This upright plate divides a tape library's picker shaft from its drive bays, front face 620 mm behind the module's front; x runs from the middle, z from the underside, places as x/z. It joins walls at x ±221.8 (y 629, z 24, 79, 104) and a floor at z 1.2 (x ±112, ±178, y 628.5), and carries in front two toothed tracks at 30 N each (M3 ±82/33, ±82/113; 3 mm pegs ±73.2/73), M3 clips at ±25/91.5 for a 208 mm rod at z 96, a lead duct with 8 x 1.8 mm tongues at ±78/16.9, and a cover's edge at z 130; behind, boards on posts at -82/42, -82/77, -82/122, -116/34.1, -116/77, -116/119.9, -160/66, -181/35, -181/119, 98/43, 98/108, 145.5/59.8, 145.5/102.8, 179.5/59.8, 179.5/102.8. Cartridges 105.4 mm wide and 21.5 mm high pass, 8 mm above centre, to drives centred at z 22.7, 65.6 and 108.5, which the picker finds by marks beside them; leads pass at ±149/13.5 (54x11) and -208/54 (⌀15.9), cover sensors at -143/122 and -196/10; 4,000 a year.

One sheet carries both tracks, so their holes can be punched in a single set-up; that is the main reason for making the plate in one piece of 1.21 mm galvanised steel.

The drive opening is 108 mm wide, 1.3 mm clear on each side of a cartridge. A 16 mm band stays across it from z 86.5 to 102.5, because the clips and their rod need something to stand on. Beside each drive are an oblong and a round hole for the picker.

Folds stiffen all four edges: a 14 mm foot on the floor, 16 mm side flanges on the walls, and a lip reaching forward to y 612 at the top for the cover. The lip runs on flat across the drive opening, and is interrupted where the tracks run through and at the upper cover's sensor.

Track and clip screws go into M3 threads drawn out of the sheet to the rear, which leaves the front flat beneath them. The track load of 30 N is small for two such screws and a peg.

The part in build123d (millimetres):

```python
"""Bulkhead."""

from collections import namedtuple
from math import radians, sqrt, tan
from build123d import *

X, Y, Z = Vector(1, 0, 0), Vector(0, 1, 0), Vector(0, 0, 1)
SIDES = (-1, 1)
CUT = Mode.SUBTRACT
DRAFT = 0.5
T, THIN = 1.21, 0.91
K = 2 * T
RIVET_HOLE = 3.3
STANDOFF_D = 4.2
STUD_D = 3
COLLAR_H = 1.1
HALF = 223
INNER = HALF - T
LEDGE_Z, LEDGE_W = 130, 16
BULKHEAD_Y = 620
BAY_PITCH, BAY_Z = 42.9, 65.6  # LTO half-height drives, 146 x 41
BAYS = [BAY_Z + k * BAY_PITCH for k in (-1, 0, 1)]
OPENING_HALF, OPENING_Z, BAND = 54, 19, (86.5, 102.5)
BULKHEAD_RIVETS = [(629, z) for z in (24, 79, 104)]
SILL_RIVETS = [(s * x, 628.5) for s in SIDES for x in (112, 178)]
SHELF_Z = (38, 81)
SUPPLY_X = (116.5, 208.5)
SUPPLY_H = 40.5
SUPPLY_BAYS = [z + T / 2 + THIN + SUPPLY_H / 2 for z in SHELF_Z]
CABLE_SLOT = (122, 176, 8, 19)
LEAD_Z = 54
BUSHING_X = -208
BUSHING_D = 15.9
COVER_SENSORS = [(-143, 122), (-196, 10)]  # on the bulkhead, for a tab of the top and of the bottom cover
PEG_HOLE = 3.2
TRACK_X = 70.5
TRACK_SCREWS, TRACK_PEG = [(11.5, 33), (11.5, 113)], (2.7, 73)
BAR_Z = (1.5, 17.8)
BAR_TONGUE_X = 78
ROD_HALF = 104
ROD_Z = 96
CLIP_X = 29
CLIP_SCREW = (-4, -4.5)
SENSOR_EAR, SENSOR_PEG = 11, -4
TRAY_X = -134
PCB, STANDOFF_L = 1.6, 6
CARD_ROW = 5.6
BAY_PROP = 17
Board = namedtuple("Board", "plane size holes hole_d sockets pegs", defaults=[(0, 0)])
CARD_X = TRAY_X - STANDOFF_L
CARD_Z = 66
BAY_U = -34
BACKPLANE = Board(
    Plane((-133, BULKHEAD_Y + STANDOFF_L, 77), -X, Y), (110, 102),
    [(BAY_U - BAY_PROP, v) for v in (-35, 0, 45)] + [(BAY_U + BAY_PROP, k * BAY_PITCH) for k in (-1, 0, 1)] + [(27, -11), (48, -42), (48, 42)], 3.2,
    dict(card=[(PCB + CARD_ROW - CARD_X - 133, CARD_Z - 77)], bay=[(BAY_U, k * BAY_PITCH) for k in (-1, 0, 1)], power=[(-5, -42)], flex=[(14, -46)],
         lead=[(46, 2), (46, -10), (46, -22)], left_lock=[(43, 14)], right_lock=[(32, -44)]),
    (-0.3, 17.38))
SUPPLY_SOCKETS = [(145 - sum(SUPPLY_X) / 2, z - 75.5) for z in SUPPLY_BAYS]
SUPPLY_BOARD = Board(
    Plane((145, BULKHEAD_Y + STANDOFF_L, 75.5), -X, Y), (106, 79),
    [(u + s * BAY_PROP, v) for u, v in SUPPLY_SOCKETS for s in SIDES] + [(47, -32.5), (47, 32.5)], 3.2,
    dict(bay=SUPPLY_SOCKETS, power=[(41, -20)]))  # the output stands beside the bays


def level(z):
    return Plane.XY.offset(z)


def across(y):
    """Sketch plane (x, z) that faces the front."""
    return Plane.XZ.offset(-y)


def at(point, way=Z, along=None):
    """A place whose z points along way."""
    return (Plane(point, along, way) if along else Plane(point, z_dir=way)).location


def span(u0, u1, v0, v1, r=0, mode=Mode.ADD):
    """A rectangle between two pairs of limits, in the sketch at hand."""
    with Locations(((u0 + u1) / 2, (v0 + v1) / 2)):
        if r:
            RectangleRounded(abs(u1 - u0), abs(v1 - v0), r, mode=mode)
        else:
            Rectangle(abs(u1 - u0), abs(v1 - v0), mode=mode)


def outline(*points, mode=Mode.ADD):
    """A polygon through points, either way round, in the sketch at hand."""
    area = sum(a[0] * b[1] - a[1] * b[0] for a, b in zip(points, points[1:] + points[:1]))
    Polygon(*(points if area > 0 else points[::-1]), align=None, mode=mode)


def holes(places, d):
    with Locations(*places):
        Circle(d / 2, mode=CUT)


def block(x0, x1, y0, y1, z0, z1, mode=Mode.ADD):
    with Locations(((x0 + x1) / 2, (y0 + y1) / 2, (z0 + z1) / 2)):
        Box(abs(x1 - x0), abs(y1 - y0), abs(z1 - z0), mode=mode)


def post(places, way, d, length, taper=0, mode=Mode.ADD):
    """Round bosses or holes that start at places and narrow along way."""
    with Locations(*(Plane(p, z_dir=way) for p in places)):
        base = (Align.CENTER, Align.CENTER, Align.MIN)
        if taper:
            Cone(d / 2, d / 2 - length * tan(radians(taper)), length, align=base, mode=mode)
        else:
            Cylinder(d / 2, length, align=base, mode=mode)


def rib(plane, limits, height, r=0, taper=DRAFT, mode=Mode.ADD):
    """A drafted rectangular rib or pocket; a negative height runs against the plane's normal."""
    u0, u1, v0, v1 = limits
    with BuildSketch(plane if height > 0 else Plane(plane.origin, plane.x_dir, -plane.z_dir)) as foot:
        span(u0, u1, *((v0, v1) if height > 0 else (-v0, -v1)), r)
    extrude(foot.sketch, abs(height), taper=taper, mode=mode)


def turned(*points):
    """A solid of revolution about z through (r, z) points."""
    with BuildPart() as solid:
        with BuildSketch(Plane.XZ):
            outline(*points)
        revolve(axis=Axis.Z)
    return solid.part


def fold(start, end, out, up, leg=0, t=T):
    """A right-angle bend on the outer corner line start to end: the web runs out to it, and the leg stands up from it."""
    run = Vector(end) - Vector(start)
    with BuildSketch(Plane(start, out, out.cross(up))) as section:
        with Locations((-2 * t, 2 * t)):
            Circle(2 * t)
            Circle(t, mode=CUT)
        span(-2 * t, 0, 0, 2 * t, mode=Mode.INTERSECT)
        if leg:
            span(-t, 0, 2 * t, leg)
    extrude(section.sketch, run.length, dir=run.normalized())


Form = namedtuple("Form", "kind sizes places way along", defaults=[None])


def tapped(places, way):
    return Form("extrude", dict(tap=3, pitch=0.5, h=COLLAR_H), places, way)


def form_shapes(kind, t, d=0, l=0, w=0, h=0, hole=0, cone=0, tap=0, gap=0, **_):
    """What a form takes out of the sheet (z = -t to 0), and what it raises."""
    if kind == "countersink":
        return turned((0, 0), (d / 2, 0), (hole / 2, (hole - d) / 2 / tan(radians(cone / 2))), (hole / 2, -t), (0, -t)), None
    if kind == "extrude":
        bore, rim = tap / 2, (tap + t) / 2
        return turned((0, 0), (bore, 0), (bore, -t), (0, -t)), turned((bore, 0), (rim, 0), (rim, h), (bore, h))
    if kind == "emboss" and d:
        r, root = d / 2, d / 2 + h
        return (turned((0, 0), (root, 0), (root, -t), (0, -t)),
                turned((hole / 2, h), (r, h), (root, 0), (root, -t), (r, h - t), (hole / 2, h - t)))
    with BuildPart() as opening:
        if kind == "emboss":
            rib(level(-t), (-l / 2 - h, l / 2 + h, -w / 2 - h, w / 2 + h), h, taper=45)
        elif kind == "bridge":
            block(-l / 2, l / 2, -w / 2, w / 2, -t, 0)
        elif kind == "lance":
            block(-w / 2, w / 2, -l / 2, l / 2, -t, 0)
        else:
            for s in SIDES:
                block(-l / 2, l / 2, s * (gap + t) / 2, s * (gap / 2 + h + t), -t, 0)
    with BuildPart() as raised:
        if kind == "emboss":
            rib(level(0), (-l / 2 - h, l / 2 + h, -w / 2 - h, w / 2 + h), h, taper=45)
        elif kind == "bridge":
            crest = [(-l / 2, 0), (h - l / 2, h), (l / 2 - h, h), (l / 2, 0)]
            with BuildSketch(Plane.XZ):
                outline(*crest, *((u, v - t) for u, v in crest[::-1]))
            extrude(amount=w / 2, both=True)
        elif kind == "lance" and h:
            root, lap, end = -l / 2, t / 2 * tan(radians(22.5)), l / 2 + h - h * sqrt(2)
            with BuildSketch(Plane.YZ):
                outline((root - lap, 0), (root + h - lap, h), (end, h), (end, h - t), (root + h + lap, h - t), (root + lap, -t), (root - lap, -t))
            extrude(amount=w / 2, both=True)
        elif kind == "lance":
            block(-w / 2, w / 2, -(l + t) / 2, (t - l) / 2, -t / 2, l - t / 2)
        else:
            for s in SIDES:
                block(-l / 2, l / 2, s * gap / 2, s * (gap / 2 + t), -t / 2, h)
    return opening.part, raised.part


def press_in(forms, t=T):
    for form in forms:
        opening, raised = form_shapes(form.kind, t, **form.sizes)
        with Locations(*(at(p, form.way, form.along) for p in form.places)):
            add(opening, mode=CUT)
            if raised:
                add(raised)


def on_board(board, places, z=PCB):
    return [board.plane.location * Pos(u, v, z) for u, v in places]


def standoff_holes(board):
    return [place.position for place in on_board(board, board.holes, -STANDOFF_L)]


def track_points(points):
    return [(s * (TRACK_X + x), z) for s in SIDES for x, z in points]


CLIP_SCREWS = [(s * (CLIP_X + CLIP_SCREW[0]), ROD_Z + CLIP_SCREW[1]) for s in SIDES]
BULKHEAD_FORMS = [
    tapped([(x, BULKHEAD_Y + T, z) for x, z in track_points(TRACK_SCREWS) + CLIP_SCREWS], Y),
    *(Form("lance", dict(w=5, l=4, rise=90), [(s * (ROD_HALF + 2.8), BULKHEAD_Y, ROD_Z)], -Y, -s * Z) for s in SIDES)]  # stops for the rod

rear, lip_y, lip_half = BULKHEAD_Y + T, BULKHEAD_Y - 8, HALF - LEDGE_W - 0.5
lips = [(-lip_half, -150), (-136, -95), (-69, -OPENING_HALF), (OPENING_HALF, 69), (95, lip_half)]
with BuildPart() as bulkhead:
    with BuildSketch(across(rear)):
        span(K - INNER, INNER - K, T + K, LEDGE_Z - K)
        span(-OPENING_HALF, OPENING_HALF, OPENING_Z, BAND[0], mode=CUT)
        span(-OPENING_HALF, OPENING_HALF, BAND[1], LEDGE_Z, mode=CUT)
        for z in BAYS:  # marks by which the picker finds each drive
            span(-66.5, -56.5, z - 5.5, z + 0.5, mode=CUT)
            holes([(63.5, z + 11.5)], 9.5)
        for s in SIDES:
            span(s * CABLE_SLOT[0], s * CABLE_SLOT[1], *CABLE_SLOT[2:], mode=CUT)
            span(s * BAR_TONGUE_X - 4.2, s * BAR_TONGUE_X + 4.2, BAR_Z[1] - 2, BAR_Z[1] + 0.2, mode=CUT)
            for z in (35, 78, 121):
                span(s * 92 - 1, s * 92 + 1, z - 3, z + 3, mode=CUT)
        for z in (41, 85):
            span(-106.5, -103.5, z - 2.5, z + 2.5, mode=CUT)
        span(-102, -90, 19, 24, mode=CUT)
        holes([(BUSHING_X, LEAD_Z)], BUSHING_D)
        holes([(x + SENSOR_EAR, z) for x, z in COVER_SENSORS], STUD_D)
        holes([(x + SENSOR_PEG, z) for x, z in COVER_SENSORS], 2.2)
        holes([(p.X, p.Z) for board in (BACKPLANE, SUPPLY_BOARD) for p in standoff_holes(board)], STANDOFF_D)
        holes(track_points([TRACK_PEG]), PEG_HOLE)
    extrude(amount=T)
    # The lip that the shaft cover rests on
    for x0, x1 in lips:
        fold((x0, rear, LEDGE_Z), (x1, rear, LEDGE_Z), Z, -Y, rear - lip_y)
    block(-OPENING_HALF, OPENING_HALF, lip_y, rear - K, LEDGE_Z - T, LEDGE_Z)
    fold((-186, BULKHEAD_Y, T), (186, BULKHEAD_Y, T), -Z, Y, 14)
    post([(x, y, T) for x, y in SILL_RIVETS], Z, RIVET_HOLE, T, mode=CUT)
    for s in SIDES:
        fold((s * INNER, BULKHEAD_Y, 16), (s * INNER, BULKHEAD_Y, 120), s * X, Y, 16)
        post([(s * INNER, y, z) for y, z in BULKHEAD_RIVETS], -s * X, RIVET_HOLE, T, mode=CUT)
    press_in(BULKHEAD_FORMS)

result = bulkhead.part
```
